A spring drive is mounted with its seat 30 mm in front of a 5 mm steel plate, on three separate posts, each of which takes an M6 screw of class 8.8 from the front. Measured from the drive's axis in mm, sideways and up, the posts stand at (9, 91), (-143, 39.5) and (37, -58), each on a flat 13 mm across; a tank lies against the plate's back, so nothing may stand out there. The drive's 75 N m, shared by distance from the middle of the group, puts up to 280 N sideways on one post's end, indoors in dusty air, and 1,800 posts are needed a year.

With no room for a screw head behind the plate, I rivet the post in. An 8 mm spigot goes through the plate and is spread to 11 mm in a countersink, flush with the back. That needs a ductile steel, so it is S235, turned and zinc plated.

The sideways load bends the root with 280 x 30 = 8.4 N m. On the 12 mm section that is 8,400 / 170 = 49 MPa. If the spigot had to carry it alone it would see about 167 MPa, still below the 235 MPa at which the steel yields.

The front face decides the diameter. After a 0.8 mm edge radius and the thread's chamfer, 12 mm leaves a seat of 51 mm². A tight M6 screw pulls with about 9 kN, or 175 MPa on that seat.

The thread is 14 mm deep. Its drilled hole ends 11.5 mm above the plate, so the root stays solid.

The part in OpenSCAD (millimetres):

```openscad
// Standoff. The plate's front is z = 0, on the post's own axis; z points out of the plate, to the drive.

$fn = 96;

PLATE_T = 5;
POST_D = 12;
POST_EDGE = 0.8;
STANDOFF_L = 30;
STANDOFF_THREAD = [6, 14];  // leaves a seat of 51 mm2: 175 MPa under a tight screw of class 8.8
RIVET_D = 8;
RIVET_HEAD_D = 11;
PITCH = 1;  // M6
TAP_DRILL = 5;  // M6
DRILL_POINT = 118;  // degrees
TAP_RUNOUT = 3;  // pitches drilled beyond a blind thread
MOUTH = 0.3;  // chamfer of a hole
eps = 0.01;

function drill_tip(d) = d / 2 / tan(DRILL_POINT / 2);

// A blind hole from z = 0 downward, with the drill's point below it.
module drilled(d, depth) {
    rotate_extrude()
        polygon([[0, 0], [d / 2, 0], [d / 2, -depth], [0, -depth - drill_tip(d)]]);
}

// A blind tapped hole from z = 0 downward, with its chamfer and core hole.
module tapped(size, depth) {
    rotate_extrude()
        polygon([
            [0, eps],
            [size / 2 + MOUTH, eps],
            [size / 2 + MOUTH, 0],
            [size / 2, -MOUTH],
            [size / 2, -depth],
            [0, -depth]
        ]);
    drilled(TAP_DRILL, depth + TAP_RUNOUT * PITCH);
}

// Its spigot is riveted flush into the back of the plate, and is drawn so.
// It is turned as a plain 8 mm round, 5.6 mm long, which fills the countersink when spread.
module post(length) {
    r = POST_D / 2;
    spigot = RIVET_D / 2;
    head = RIVET_HEAD_D / 2;
    rotate_extrude()
        polygon(concat(
            [
                [0, -PLATE_T],
                [head, -PLATE_T],
                [spigot, head - spigot - PLATE_T],
                [spigot, 0],
                [r, 0]
            ],
            [for (i = [0:24]) let (a = i * 90 / 24)
                [r - POST_EDGE + POST_EDGE * cos(a), length - POST_EDGE + POST_EDGE * sin(a)]],
            [[0, length]]
        ));
}

difference() {
    post(STANDOFF_L);
    translate([0, 0, STANDOFF_L])  // seat of the drive, ISO M6
        tapped(STANDOFF_THREAD[0], STANDOFF_THREAD[1]);
}
```
